Between the two soft foam side frames of a toy car, something must hold the inner faces 40 mm apart at each axle while a child pushes the parts together. It is slipped over a 6 mm bearing tube before the second frame goes on. Taking the axle's centre as datum, the front edge of a solar panel crosses 6.3 mm above and 2.1 mm ahead of it at the front axle, the frames' lower edge runs 8 mm below it at the rear axle, and the floor is 31 mm below, with 15 mm to be kept clear; 40,000 are needed a year.

The frames are foam, so the spacer needs a broad end that doesn't cut in. I take extruded LDPE tube, 15 mm across with a 2 mm wall, which puts 82 mm² on each frame at the front axle and about 68 mm² at the rear, where it hangs 2 mm below the frame's edge. It is cut square and needs nothing more.

Its length is 40.6 mm. The ends sink 0.3 mm into each frame, which shuts the tube in without any fastening.

Centred on the axle, a 15 mm tube would reach 7.5 mm out and hit the panel's edge, which is 6.7 mm away. With its 11 mm bore it hangs on the bearing tube, 2.5 mm low, and clears the edge by about 1.5 mm. Its underside is then 21 mm above the floor. The foam holds the ends where they are when the second frame goes on, so the instructions must have the front tube pushed down as far as it goes before the panel is put in.

The part in build123d (millimetres):

```python
"""Spacer tube. z runs along the axle; the origin is the tube's own middle, which hangs 2.5 mm below the axle's centre."""

from build123d import *

FOAM_GRIP = 0.6  # the tube is this much longer than the gap, half of it at each end
SPACER_D, SPACER_WALL = 15, 2
FRAME_GAP = 40
SPACER_L = FRAME_GAP + FOAM_GRIP  # its ends sink into the frames
d = SPACER_D
bore = SPACER_D - 2 * SPACER_WALL
length = SPACER_L
tip = 0

with BuildPart() as piece:
    with BuildSketch():
        Circle(d / 2)
        Circle(bore / 2, mode=Mode.SUBTRACT)
    extrude(amount=length / 2, both=True)
    if tip:
        chamfer(piece.edges().filter_by(GeomType.CIRCLE).group_by(SortBy.RADIUS)[-1], tip)

result = piece.part
```
